Design the floor of a small seawater quadcopter. It closes the middle of the propeller guard from below and carries the video transmitter. With a float fitted, it also carries the battery.

Datum: the middle of the four rotors.

- It lies against the guard's flat underside. The guard's ducts have 93 mm bores at (±53.6, ±53.6), which must stay open.
- M3 screws at (±45, 0) and (0, ±35) pass through it.
- The transmitter, 31 mm square, stands on top on M2 screws, 25.5 mm square. Owners may fit others with 20 mm M2 or 30.5 mm M3 patterns.
- The battery hangs below: 195 g, up to 38 mm wide, in a strap 20 wide and 1.5 thick. At full thrust it pulls down with 16 N. A 2 mm rubber pad, glued under the floor and open at the drains and round the transmitter's screws, keeps it off the screw heads, which stand up to 1.65 mm proud.
- Water must drain from the guard's well.
- Yearly need: 1,000.

The ducts draw most of this outline. A 99 x 79 mm rectangle reaches 4.5 mm past the four screws, and four 94 mm circles cut it back, so it stays 0.5 mm clear of each bore. It is routed from 2 mm phenolic laminate, which needs no tool of its own.

Two strap slots, 24 x 3 mm, lie at x ±21. They leave 39 mm between them for the 38 mm battery. The battery stresses the plate most there, with 14.2 mm of width left beside a slot. If the two side screws carried the battery alone, the bending would be 8 N x 23 mm, or 19 MPa on that section.

Two 14 x 6 mm slots at y ±24 let the water out. A battery longer than 54 mm covers both; the well then drains through the strap slots, where the strap leaves about 40 mm² of each open. The 13 mm square window drains nothing while the transmitter stands on it, and only bares the underside of its case. All three transmitter patterns are drilled, so that an owner needs no drill to change the unit. The rubber pad is open only round the 25.5 mm pattern; for the other two, the owner cuts it away round the screw heads with a knife.

The part in build123d (millimetres):

```python
"""Bottom plate."""

import math
from build123d import *

DIAGONAL = 151.5
ARM = DIAGONAL / 2 / math.sqrt(2)
ROTORS = {1: (-1, 1, -1, 185), 2: (-1, -1, 1, 234), 3: (1, 1, 1, 96), 4: (1, -1, -1, 248)}
QUARTERS = [(sx, sy) for sx, sy, _, _ in ROTORS.values()]
M3_CLEAR = 3.2
M2_CLEAR = 2.2
BOTTOM_T = 2
SIDE_X = 45
SPINE_Y = 35
MID_POSTS = [(-SIDE_X, 0), (SIDE_X, 0), (0, -SPINE_Y), (0, SPINE_Y)]
STACK_PITCH = 30.5  # flight controller standard 30.5 x 30.5, M3
STACK_POSTS = [(sx * STACK_PITCH / 2, sy * STACK_PITCH / 2) for sx, sy in QUARTERS]
RING_BORE = 93
BOTTOM_RIM, BOTTOM_SLOT_X, STRAP_SLOT, BOTTOM_WINDOW, DRAIN_Y, DRAIN = 4.5, 21, (3, 24), (13, 13, 3), 24, (14, 6)
VIDEO_PITCH, SPARE_PITCH = 25.5, 20  # video transmitter standards, M2
VIDEO_POSTS = [(sx * VIDEO_PITCH / 2, sy * VIDEO_PITCH / 2) for sx, sy in QUARTERS]


def drains():
    RectangleRounded(*BOTTOM_WINDOW, mode=Mode.SUBTRACT)
    with GridLocations(0, 2 * DRAIN_Y, 1, 2):
        SlotOverall(*DRAIN, mode=Mode.SUBTRACT)


with BuildPart() as plate:  # its outline follows the rings
    with BuildSketch() as star:
        Rectangle(2 * (SIDE_X + BOTTOM_RIM), 2 * (SPINE_Y + BOTTOM_RIM))
        with GridLocations(2 * ARM, 2 * ARM, 2, 2):
            Circle(RING_BORE / 2 + 0.5, mode=Mode.SUBTRACT)
        fillet(star.vertices(), 3)
        with GridLocations(2 * BOTTOM_SLOT_X, 0, 2, 1):  # for the battery's strap on water
            SlotOverall(STRAP_SLOT[1], STRAP_SLOT[0], rotation=90, mode=Mode.SUBTRACT)
        drains()
    extrude(amount=BOTTOM_T)
    with Locations(MID_POSTS + STACK_POSTS):
        Hole(M3_CLEAR / 2)
    with Locations(VIDEO_POSTS + [(sx * SPARE_PITCH / 2, sy * SPARE_PITCH / 2) for sx, sy in QUARTERS]):
        Hole(M2_CLEAR / 2)

result = plate.part
```
